Behind a robot's elbow, five cables come in from the side, turn through a right angle and enter a hollow shaft. This part covers the bend and keeps hands and loose objects away from the turning shaft end.

- Datum: the flat rear face of an aluminium gear cover, and the shaft's axis.
- The shaft end is 70 mm across, stands 4 mm out of the face and turns ±300°.
- The cable bundle is about 37 mm across. Its middle crosses 55 mm behind the face, and it bends at a radius of about 36 mm.
- The cables are already laid and connected when the cover is fitted, and it must come off without unplugging them.
- Three M6 threads, 12 mm deep, lie 66 mm from the axis, at 60°, 180° and 300° from the side where the cables enter.
- It carries no load but an occasional knock. Oil mist, 5 to 50 °C.
- Yearly need: 300.

Because the cables are laid first, a closed hole will not do. The cap has a slot that is open at the rim and slips over the bundle. It ends in a 24 mm radius centred 55 mm up, which leaves 5.5 mm round the cables.

The cap alone does not keep hands out: between the face and the cables the slot is open, about 50 mm wide and 36 mm high, and the turning shaft is only 23 mm in from the wall's outside. A separate guard closes it, which I ask of our sheet-metal designer; the cap is never fitted without it. It is of 1.5 mm stainless steel, bent once and deburred all round:

- Its foot lies on top of the rim and reaches round the wall to the two screws beside the slot. They hold it through 6.6 mm holes, in place of their washers, so they keep their length.
- Its leaf stands up in the slot, 47 mm wide, with its outer face 51 mm from the axis, which leaves 14.5 mm to the shaft. Its top is 43 mm above the gear cover's face, with a notch for the cables of the same radius and centre as the slot's end.

This leaves 3 mm under the foot, 5.5 mm round the cables and 9 mm at the leaf's upper corners, too little for a finger. The guard slides in along the cables after the cap, and comes off before it.

I mould it in ABS, which is tough enough for knocks. The slot widens from 48 to 52 mm toward the rim, so a rib on the core forms it and the tool needs no slide. That keeps the mould simple enough for 300 a year. The sides taper by 1° for release.

The wall is 3 mm throughout. Inside, the cap is 110 mm wide at the rim, 20 mm clear of the turning shaft all round, and 95 mm deep, so the bend lies free. The rim is 148 mm across. Its 9.5 mm holes take 3 mm long metal sleeves, which bear the screws' clamping force in place of the plastic. Where wall meets rim, the radius is 1.5 mm outside and 4.5 mm inside: the wall stays even, and the guard's foot and the third screw's washer lie flat.

The model, in build123d:

```python
"""Cable cap."""

import math
from collections import namedtuple
from build123d import *

Holes = namedtuple("Holes", "kind side level points d depth")  # side: the way the face looks; level: where it lies
Ring = namedtuple("Ring", "bore outside width")


def polar(radius, angle, centre=(0, 0)):
    return centre[0] + radius * math.cos(math.radians(angle)), centre[1] + radius * math.sin(math.radians(angle))


def circle(radius, count, centre=(0, 0), turn=0):
    """A bolt circle that straddles the line at the angle turn."""
    return [polar(radius, turn + (k + 0.5) * 360 / count, centre) for k in range(count)]


DRAFT = 2
LEAD_IN = 0.8
PITCH = {3: 0.5, 4: 0.7, 5: 0.8, 6: 1, 8: 1.25, 10: 1.5, 12: 1.75, 16: 2, 18: 1.5, 20: 2.5, 24: 3}
TAP_DRILL = {3: 2.5, 4: 3.3, 5: 4.2, 6: 5, 8: 6.8, 10: 8.5, 12: 10.2, 16: 14, 18: 16.5, 20: 17.5, 24: 21}
SLEEVE = Ring(6.4, 9, 3)
CAP_RADIUS, CAP_DEPTH, CAP_ENTRY, CAP_HOLE, CAP_SCREWS = 58, 98, 55, 48, circle(66, 3)
CAP_RIM, CAP_CROWN, CAP_EDGE, CAP_ROOT = 74, 56.3, 18, 1.5
SHEET = 3


def spot(axis, level, point=(0, 0)):
    u, v = point
    return Vector({"X": (level, u, v), "Y": (u, level, v), "Z": (u, v, level)}[axis[-1]])


def sign(side):
    return -1 if side[0] == "-" else 1


def seat(side, level, point=(0, 0), turn=0):
    """A place on a face, with its z looking to that side; turn counts from the face's first coordinate toward its second."""
    return Plane(spot(side, level, point), x_dir=spot(side, 0, polar(1, turn)), z_dir=spot(side, sign(side))).location


def tangents(circles, inset=0):
    """A belt laid counter-clockwise round circles (a negative radius is a hollow corner): where it meets each, its middle there, and where it leaves."""
    circles = [(u, v, r - inset) for u, v, r in circles]
    normals = [math.degrees(math.atan2(b[1] - a[1], b[0] - a[0]) - math.acos((a[2] - b[2]) / math.dist(a[:2], b[:2]))) for a, b in zip(circles, circles[1:] + circles[:1])]
    arcs = []
    for (u, v, r), enter, leave in zip(circles, normals[-1:] + normals, normals):
        sweep = (leave - enter) % 360 - (360 if r < 0 else 0)
        arcs.append([polar(r, enter + sweep * part, (u, v)) for part in (0, 0.5, 1)])
    return arcs


def outline(circles, inset=0):
    """The sketch inside such a belt."""
    with BuildSketch() as sketch:
        if len(circles) == 1:
            with Locations(circles[0][:2]):
                Circle(circles[0][2] - inset)
        else:
            arcs = tangents(circles, inset)
            with BuildLine():
                for arc, following in zip(arcs, arcs[1:] + arcs[:1]):
                    if math.dist(arc[0], arc[2]) > 1e-6:
                        ThreePointArc(*arc)
                    Line(arc[2], following[0])
            make_face()
    return sketch.sketch


def pad(circles, axis, start, end, edge=0, draft=DRAFT, inset=0):
    """An outline drawn from start to end along the axis, with draft and a rounded far edge."""
    side = ("+" if end > start else "-") + axis
    if side in ("-X", "+Y", "-Z"):
        circles = [(u, -v, r) for u, v, r in reversed(circles)]
    with BuildPart() as block:
        extrude(outline(circles, inset), abs(end - start), dir=(0, 0, 1), taper=draft)
        if edge:
            fillet(block.faces().sort_by(Axis.Z)[-1].edges(), edge)
    return block.part.moved(seat(side, start))


def prism(circles, axis, start, end, inset=0):
    return pad(circles, axis, start, end, draft=0, inset=inset)


def spun(profile, axis="Z", centre=(0, 0)):
    """A body of revolution from corners (radius, level) or (radius, level, fillet)."""
    with BuildPart() as round_body:
        with BuildSketch(Plane.XZ) as half:
            Polygon(*(p[:2] for p in profile), align=None)
            for r, level, radius in (p for p in profile if len(p) == 3):
                fillet(half.vertices().sort_by_distance((r, level, 0))[0], radius)
        revolve(axis=Axis.Z)
    return round_body.part.moved(seat(axis, 0, centre, 17))


def hole_profile(kind, d, depth):
    """Half the section of a hole, from its mouth down. Drills end in a point of 118 degrees."""
    r = d / 2
    mouth = [(0, 0), (r + LEAD_IN, 0), (r, -LEAD_IN)] if kind.startswith(("bored", "reamed")) else [(0, 0), (r, 0)]
    if kind in ("tapped", "reamed"):
        pilot, floor = (TAP_DRILL[d] / 2, depth + 3 * PITCH[d]) if kind == "tapped" else (r - 0.1, depth + 2)
        return mouth + [(r, -depth), (pilot, -depth), (pilot, -floor), (0, -floor - 0.6 * pilot)]
    return mouth + [(r, -depth), (0, -depth - (0.6 * r if kind.endswith("blind") else 0))]


def drill(table):
    """Takes a table of holes out of the piece that is being built."""
    for holes in table:
        if holes.kind == "slot":
            cut(prism([(*p, holes.d / 2) for p in holes.points], holes.side[-1], holes.level, holes.level - sign(holes.side) * holes.depth))
            continue
        cutter = spun(hole_profile(holes.kind, holes.d, holes.depth))
        add([cutter.moved(seat(holes.side, holes.level, p)) for p in holes.points], mode=Mode.SUBTRACT)


def cut(*bodies):
    for taken in bodies:
        add(taken, mode=Mode.SUBTRACT)


def cable_cap_room():
    return spun([(0, -1), (CAP_RIM, -1), (CAP_RIM, 0), (CAP_RADIUS - SHEET, 0, CAP_ROOT + SHEET), (CAP_CROWN - SHEET, CAP_DEPTH - SHEET, CAP_EDGE - SHEET), (0, CAP_DEPTH - SHEET)])


def cable_cap_slot(reach):
    """Open to the rim, so that the cap goes over the laid harness. A sheet guard on the rim closes it below the cables."""
    return prism([(CAP_HOLE / 2 + 2, 0, 0), (0, CAP_ENTRY, CAP_HOLE / 2), (-CAP_HOLE / 2 - 2, 0, 0)], "X", 0, reach)


with BuildPart() as cap:
    add(spun([(0, 0), (CAP_RIM, 0), (CAP_RIM - 0.1, SHEET), (CAP_RADIUS, SHEET, CAP_ROOT), (CAP_CROWN, CAP_DEPTH, CAP_EDGE), (0, CAP_DEPTH)]))
    cut(cable_cap_room(), cable_cap_slot(CAP_RIM + 1))
    drill([Holes("cut", "+Z", SHEET, CAP_SCREWS, SLEEVE.outside + 0.5, SHEET)])

result = cap.part
```
